We need the first gear of a small toy drive, 400,000 a year. It sits on a motor shaft of 2 mm diameter with a knurl, which stands 5.3 mm out of the motor's front face. A boss round the shaft takes up the first 1.6 mm.

It drives a nylon wheel of 36 teeth, module 0.5, 20 degrees, with a profile shift of -0.3. That wheel's axis is 11.25 mm away, and its teeth lie 2.0 to 4.0 mm above the motor's face. The stage reduces 4 : 1. Another wheel crosses over the shaft's end, 6.85 mm above the motor's face.

The motor runs at up to 13,000 rpm and stalls at 3.7 mN m. Assembly is by a simple hand press, with no gauge for depth.

A reduction of 4 : 1 from 36 teeth leaves nine. So few teeth are undercut, so I shift the profile by +0.3. This thickens their roots, and with the wheel's -0.3 the centre distance stays standard.

Acetal runs well against the nylon wheel, and moulding forms teeth and bore together. The tooth load is small: 3.7 mN m / 2.25 mm = 1.6 N.

The bore is 1.91 mm for a 2 mm shaft, with a 0.3 mm lead-in. It is blind: its floor meets the shaft's end, so the press sets the depth without a gauge. The closed end also gives the mould's gate a place at the centre.

The gear runs from 1.9 to 6.2 mm above the motor's face. It covers the wheel's full width, clears the boss by 0.3 mm and stays 0.65 mm under the wheel that crosses above.

CAD program (CadQuery, mm):

```python
"""Motor pinion. Its axis is z; the motor's front face lies at z = 14.2 (PLATE_IN), and the shaft points to +z."""

import math
import cadquery as cq

LEAD_IN = 0.3
FINE, SHIFT = 0.5, 0.3  # module; profile shift of the pinions
BACKLASH = 0.1
MOTOR_TEETH = 9
PLATE_IN = 14.2
PINION_Z = (16.1, 20.4)
MOTOR_SHAFT = (2, 5.3)


def slope(angle):
    return math.tan(math.radians(angle))


def polar(r, angle):
    return r * math.cos(math.radians(angle)), r * math.sin(math.radians(angle))


def teeth(module, count, shift, z0, z1):
    """A spur gear with 20 degree involute teeth and fully rounded roots, one tooth on +x."""
    pitch = module * count / 2
    base = pitch * math.cos(math.radians(20))
    root = pitch - (1.25 - shift) * module
    tip = pitch + (1 + shift - 0.1 * (shift > 0)) * module

    def involute(r):
        a = math.acos(min(base / r, 1))
        return math.tan(a) - a

    def half(r):
        thickness = module * (math.pi / 2 + 2 * shift * slope(20)) - BACKLASH / 2
        return math.degrees(thickness / (2 * pitch) + involute(pitch) - involute(r))

    low, step = max(base, root + module / 2), 360 / count
    mid = (low + tip) / 2
    profile = cq.Workplane("XY", origin=(0, 0, z0)).moveTo(*polar(low, -half(low)))
    for k in range(count):
        turn = k * step
        profile = (
            profile
            .threePointArc(polar(mid, turn - half(mid)), polar(tip, turn - half(tip)))
            .lineTo(*polar(tip, turn + half(tip)))
            .threePointArc(polar(mid, turn + half(mid)), polar(low, turn + half(low)))
            .threePointArc(polar(root, turn + step / 2), polar(low, turn + step - half(low)))
        )
    return profile.close().extrude(z1 - z0)


bore = MOTOR_SHAFT[0] - 0.09  # pressed onto the shaft's knurl until its floor meets the shaft's end
mouth, floor = PINION_Z[0], PLATE_IN + MOTOR_SHAFT[1]
shaft_hole = (
    cq.Workplane("XZ")
    .polyline([
        (0, mouth),
        (bore / 2 + LEAD_IN, mouth),
        (bore / 2, mouth + LEAD_IN),
        (bore / 2, floor),
        (0, floor),
    ])
    .close()
    .revolve(360, (0, 0, 0), (0, 1, 0))
)

result = teeth(FINE, MOTOR_TEETH, SHIFT, *PINION_Z).cut(shaft_hole)
```
